This piece joins a robotic hand to its arm. The arm's face is z = 0, y points to the back of the hand, and the hand stands in +z.

1. Arm side: ISO 9409-1-31.5-4-M5, with four M5 screws on a 31.5 mm circle at 45°, a 20 mm centring recess, and a 5 mm pin hole at x = 15.75.
2. Hand side: the flat front of an aluminium frame at y = 8.5, its foot starting at z = 5. It has M3 threads at x = -18, -4.8 and 4.8 (z = 14) and x = 18 (z = 11), and a slot for a 4 mm dowel at x = 0, z = 7.7. Over the heads of the arm's two rear screws, at x = ±11.1, the foot has arches 9.4 mm wide, up to z = 11.1.
3. A cover's M2 standoff screws in from the front at x = 0, z = 12.
4. A motor hangs over the area x > 11 from z = 14 upward.
5. The covers round it leave about 66 × 33 mm inside.
6. Worst load: 100 N toward the back at z = 87.
7. The arm's screws go in from above, with the frame off. 150 a year.

The two faces stand at right angles and both need accurate holes, so I mill the plate and its upright from one block of 6061 and anodise it. A separate angle would add a joint exactly where the moment is largest.

The base is 5 mm thick, with a 20 mm spigot 2.5 mm long. The upright is 7 mm thick and 42 mm wide, and a low plinth thickens its root. Round cut-outs of 9.4 mm leave room for the M5 heads. In front of the rear two the upright thins to 4.9 mm. Taking that thickness all across, less the dowel's hole, gives about 150 mm³, and 100 N × 79 mm = 7.9 N m makes some 52 MPa. 6061-T6 yields at about 270.

The same push pulls the frame off the upright. Turning about the foot's edge at z = 5, the four M3 screws share 8.2 N m over 33 mm of summed levers, or 250 N each. The upright steps down to z = 13.8 beyond x = 11 to clear the motor.

The model, in CadQuery:

```python
"""Wrist plate."""

import math
import cadquery as cq

PALM_ROWS = [
    (0, -35.5, 34.5, -18.5, 18.5, (13, 13, 15, 14)),
    (9, -35.5, 35, -18.5, 18.5, (13, 13, 15, 14)),
    (18, -37, 37.5, -19, 19, (14, 13.5, 15, 13)),
    (27, -40.5, 40.5, -20.5, 20.5, (14, 13.5, 15, 13)),
    (37, -45, 42.5, -21, 22, (14, 14, 14, 14)),
    (47, -48.5, 43.5, -21.5, 23, (15, 14, 12.5, 14)),
    (59, -50.5, 44.5, -22, 24, (15, 15, 11.5, 13)),
    (73, -51, 44.5, -22, 24, (15, 16, 11, 12)),
    (87, -51, 43.5, -20.5, 24, (14, 15.5, 11, 11)),
    (101, -50.5, 42, -19, 23.5, (13, 15.5, 10, 10)),
    (115, -50.5, 40.5, -18, 23, (12, 15.5, 9.5, 9)),
    (131, -50, 39.5, -17.5, 22.5, (12, 15.5, 9.5, 9)),
]
PALM_CROWN = (1.5, 1, 1.2)  # of the palm, the sides and the back
PALM_WALL = 1.8
PALM_SCREWS = [(0, 12), (37, 93), (-42, 84.5)]  # x, z
PRESS = 0.02
SLIP = 0.02
LEAD_IN = 0.3
DOWELS = {"Swing pin": (4, 12), "Upper swing pin": (4, 8), "Foot dowel": (4, 10), "Flange dowel": (5, 8), "Wheel dowel": (2.5, 6)}
BOSS_Y = 8.5
WRIST_THICK = 5
FOOT_HALF = 21
UPRIGHT_Y, UPRIGHT_TOP, PLINTH_Y, PLINTH_TOP = 1.5, 20, -4, 8  # the frame's foot is screwed to the back of this upright, and stands on the plate
FOOT_SCREWS, FOOT_DOWEL_Z, FOOT_DOWEL_IN = [(-18, 14), (-4.8, 14), (4.8, 14), (18, 11)], 7.7, 5
UPRIGHT_STEP = (11, 13.8)  # x, z: the upright gives way to the motor above it
ISO_CIRCLE, ISO_THREAD, ISO_PILOT, ISO_PILOT_LENGTH = 31.5, 5, 20, 2.5
ISO_SCREWS_AT, ISO_HEAD = 45, (9.4, 5.6)  # the first screw's angle from the pin; the room for a head
CLEAR = {1.6: 1.8, 2: 2.2, 3: 3.4, 5: 5.5}
DRILL_POINT = 140


def polar(radius, angle, centre=(0, 0)):
    return (centre[0] + radius * math.cos(math.radians(angle)), centre[1] + radius * math.sin(math.radians(angle)))


ISO_SCREWS = [polar(ISO_CIRCLE / 2, ISO_SCREWS_AT + 90 * k) for k in range(4)]
FLANGE_DOWEL_IN = DOWELS["Flange dowel"][1] - ISO_PILOT_LENGTH


def blind_ream(d, depth):
    """A reamed hole up from the origin, with the drill under it and its point."""
    core, deep = round(d - 0.2, 1), depth + 0.55
    point = core / 2 / math.tan(math.radians(DRILL_POINT / 2))
    return (
        cq.Workplane("XZ")
        .polyline([(0, 0), (d / 2, 0), (d / 2, depth), (core / 2, depth), (core / 2, deep), (0, deep + point)])
        .close()
        .revolve(360, (0, 0), (0, 1))
    )


def palm_section(z, x0, x1, y0, y1, radii, inset=0.0):
    """Four crowned sides and four round corners, set in by inset."""
    x0, x1, y0, y1 = x0 + inset, x1 - inset, y0 + inset, y1 - inset
    front, side, back = PALM_CROWN
    corners = [cq.Vector(x0 + side, y0 + front, z), cq.Vector(x1 - side, y0 + front, z), cq.Vector(x1 - side, y1 - back, z), cq.Vector(x0 + side, y1 - back, z)]
    crowns = [cq.Vector((x0 + x1) / 2, y0, z), cq.Vector(x1, (y0 + y1) / 2, z), cq.Vector((x0 + x1) / 2, y1, z), cq.Vector(x0, (y0 + y1) / 2, z)]
    sides = [cq.Edge.makeThreePointArc(corners[k], crowns[k], corners[(k + 1) % 4]) for k in range(4)]
    face = cq.Face.makeFromWires(cq.Wire.assembleEdges(sides))
    for corner, radius in zip(corners, radii):
        nearest = min(face.Vertices(), key=lambda v: (v.Center() - corner).Length)
        face = face.fillet2D(radius - inset, [nearest])
    return face


# The plinth and the upright, with room for the flange screws' heads
foot = (
    cq.Workplane(origin=(0, PLINTH_Y, WRIST_THICK))
    .box(2 * FOOT_HALF, BOSS_Y - PLINTH_Y, PLINTH_TOP - WRIST_THICK, centered=(True, False, False))
    .union(
        cq.Workplane(origin=(0, UPRIGHT_Y, WRIST_THICK))
        .box(2 * FOOT_HALF, BOSS_Y - UPRIGHT_Y, UPRIGHT_TOP - WRIST_THICK, centered=(True, False, False))
    )
    .cut(
        cq.Workplane(origin=(0, 0, WRIST_THICK))
        .pushPoints(ISO_SCREWS)
        .circle(ISO_HEAD[0] / 2)
        .extrude(UPRIGHT_TOP - WRIST_THICK)
    )
    .cut(
        cq.Workplane(origin=(UPRIGHT_STEP[0], UPRIGHT_Y, UPRIGHT_STEP[1]))
        .box(FOOT_HALF - UPRIGHT_STEP[0], BOSS_Y - UPRIGHT_Y, UPRIGHT_TOP - UPRIGHT_STEP[1], centered=False)
    )
)

pilot = cq.Workplane().circle((ISO_PILOT - SLIP) / 2).extrude(-ISO_PILOT_LENGTH).faces("<Z").edges().chamfer(LEAD_IN)

section = palm_section(*PALM_ROWS[0], PALM_WALL + 0.3)
plate = (
    cq.Workplane(obj=cq.Solid.extrudeLinear(section, cq.Vector(0, 0, WRIST_THICK)))
    .union(foot)
    .union(pilot)
)

# Screw holes: the flange's from below, the foot's and the palm's from the back
back = cq.Workplane("XZ", origin=(0, BOSS_Y, 0))
plate = (
    plate.copyWorkplane(cq.Workplane("XY"))
    .pushPoints(ISO_SCREWS)
    .circle(CLEAR[ISO_THREAD] / 2)
    .cutBlind(WRIST_THICK)
    .copyWorkplane(back)
    .pushPoints(FOOT_SCREWS)
    .circle(CLEAR[3] / 2)
    .cutBlind(BOSS_Y - UPRIGHT_Y)
    .copyWorkplane(back)
    .pushPoints(PALM_SCREWS[:1])
    .circle(2 / 2)
    .cutBlind(BOSS_Y - UPRIGHT_Y)
)

# Dowel holes
flange_dowel = blind_ream(DOWELS["Flange dowel"][0] - PRESS, FLANGE_DOWEL_IN).translate((ISO_CIRCLE / 2, 0, 0))
foot_dowel = (
    blind_ream(DOWELS["Foot dowel"][0] - PRESS, FOOT_DOWEL_IN)
    .rotate((0, 0, 0), (1, 0, 0), 90)
    .translate((0, BOSS_Y, FOOT_DOWEL_Z))
)

result = plate.cut(flange_dowel).cut(foot_dowel)
```
